- Carries a small drone's propeller and the gear that drives it, at up to 16,000 rpm.
- Datum: z along the shaft, 0 at the motor's axis, in mm.
- Two bronze bushes, bore 1.02: z −4.9 to −3.4 and z 3.3 to 4.8.
- Plastic gear, pressed on from above: hub from z −2.8 to 3.09, bore 1.08. Above it lies a loose washer with a bore of 1.1.
- Plastic propeller, pushed on by hand over z 6.35 to 11.4, bore 0.95; it must come off again.
- Torque 2.3 N mm, 3.3 at most; lift 0.3 N. Allow for a sideways knock of 10 N at z 10.
- Pushing or pulling the propeller must not shift the gear.
- 400,000 a year.

The knock decides the material. At the upper bush it gives 10 x 5.2 = 52 N mm, and in a 1 mm shaft that is 530 MPa. Soft stainless steel would stay bent; 420 can be hardened to stand it. The drive torque adds only 17 MPa.

Gear and propeller both need something to push against, so there is a collar of Ø1.8, 0.5 mm long, just under the gear. Pulling the propeller draws the collar against the gear's hub, and pushing sets it down on the lower bush, 0.1 mm away. Turned from bar, a collar that size would cost two thirds of the metal as swarf. Heading upsets it from thin wire instead.

The gear's seat is Ø1.1, thicker than the upper end, so the gear slides freely over the upper end before it grips. Both journals are ground to Ø1.0 after hardening, for 0.02 mm of play in the bushes. The ends have 0.15 mm chamfers to start bushes and propeller.

CAD program (CadQuery, mm):

```python
"""Rotor shaft. Hardened; knurled where the crown gear sits, though the knurl isn't drawn. The collar takes the push and pull of the propeller."""

import cadquery as cq

SHAFT_D, SHAFT_ENDS, SHAFT_CHAMFER = 1.0, (-5.1, 11.4), 0.15
SEAT_D, COLLAR_D, COLLAR_L = 1.1, 1.8, 0.5  # the crown's knurled seat, and the collar that it is pressed against
CROWN_HUB = (-2.8, 3.09)
SEAT_END = CROWN_HUB[1] - 0.3


def shaft_profile():
    """Two ground journals, the crown's seat and the collar under it."""
    (low, high), r, c = SHAFT_ENDS, SHAFT_D / 2, SHAFT_CHAMFER
    collar = CROWN_HUB[0] - COLLAR_L, CROWN_HUB[0]
    return [(0, low), (r - c, low), (r, low + c), (r, collar[0]), (COLLAR_D / 2, collar[0]), (COLLAR_D / 2, collar[1]), (SEAT_D / 2, collar[1]),
            (SEAT_D / 2, SEAT_END), (r, SEAT_END), (r, high - c), (r - c, high), (0, high)]


shaft = cq.Workplane("XZ").polyline(shaft_profile()).close().revolve(360, (0, 0), (0, 1))

result = shaft
```
